On a drone, each arm tube is pushed into a socket on the body. Your part closes the socket's split end on the tube, by hand, so that the tube can't rattle.

Measured along the arm from the body's face:
- Socket: external M48 x 2 thread from 1 to 10.5 mm. Then comes a cone, slit into four jaws, from 45.5 mm diameter at 10.5 to 42.6 mm at 16; each side leans by 15 degrees. The slits run back through the thread to 1 mm, so the jaws are 15 mm long.
- Tube: a 35 mm square with 12 mm corner radii, 39.6 mm over the corners. It runs on outward through your part.

At full thrust the tube presses sideways on the jaws with about 0.9 kN. Vibration, farm chemicals and washing are daily. Other screws keep the tube from pulling out. We build 4,000 drones with six arms, so 24,000 a year.

A ring nut with an internal cone does the job: as it is screwed on, the cone pushes all four jaws inward together. Its cone has the same 15 degrees as the jaws. One turn of 2 mm closes them by 2 x 2 x tan 15 = 1.1 mm on the diameter, which is fine enough to feel by hand.

The collar is 17 mm long and stands 1.5 mm off the body's face, so it has travel left for wear. Its small end is 41.3 mm wide, and the tube's 39.6 mm corners pass.

At 24,000 a year it is moulded in glass-filled nylon, cone included. The thread is then cut on a lathe, which spares an unscrewing core. A groove 3 mm wide and 48.5 mm in diameter, turned first between thread and cone, lets the tool run out. Without it the last turn, 2 mm, would be missing at the step before the cone, but the socket's thread ends only 1.5 mm from that step when the cone meets the jaws, so the collar would jam 0.5 mm too early. With the groove, 6.5 mm of thread remain, a little over three turns, and 2 mm of wall over the groove. The outside is 53 mm, which leaves 2.5 mm over the thread. Forty small ribs give wet or gloved fingers a grip; they stop short of the outer end, which is bevelled.

The part in build123d (millimetres):

```python
"""Root collar. z = 0 is its inner end, 1.5 off the body's face, and z runs outward; each turn closes the collet by 1.1.

SPIGOT_END, COLLAR_FROM and the r of collet_d are measured from the drone's centre, which lies 168 inside the body's face.
"""

import math
from build123d import *

SPIGOT_D = 48
SPIGOT_END = 184
COLLET_TIP = 42.6
COLLET_ANGLE = 15
COLLAR_D, COLLAR_FROM, COLLAR_LENGTH, COLLAR_MOUTH, COLLAR_THREAD, COLLAR_RIBS = 53, 169.5, 17, 1, 10.5, 40
GROOVE_FROM, GROOVE_D = 7.5, 48.5   # the thread ends in a groove, which runs on to the cone at COLLAR_THREAD


def tan(angle):
    return math.tan(math.radians(angle))


def turned(profile):
    """A profile of (r, z) revolved about z."""
    with BuildPart() as part:
        with BuildSketch(Plane.XZ):
            with BuildLine():
                Polyline(*profile, close=True)
            make_face()
        revolve(axis=Axis.Z)
    return part.part


def collet_d(r):
    """The diameter of the collet's cone."""
    return COLLET_TIP + 2 * (SPIGOT_END - r) * tan(COLLET_ANGLE)


top, small, large = COLLAR_LENGTH, collet_d(COLLAR_FROM + COLLAR_LENGTH) / 2, collet_d(COLLAR_FROM + COLLAR_THREAD) / 2
with BuildPart() as collar:
    add(turned([(SPIGOT_D / 2 + 0.5, 0), (COLLAR_D / 2, 0), (COLLAR_D / 2 - 0.3, top - 2), (COLLAR_D / 2 - 2.3, top), (small, top),
                (large, COLLAR_THREAD), (GROOVE_D / 2, COLLAR_THREAD), (GROOVE_D / 2, GROOVE_FROM), (SPIGOT_D / 2, GROOVE_FROM), (SPIGOT_D / 2, COLLAR_MOUTH)]))
    with BuildSketch():
        with PolarLocations(COLLAR_D / 2 - 0.1, COLLAR_RIBS):
            Rectangle(2.2, 2.2)
    extrude(amount=top - 3, taper=1)

result = collar.part
```
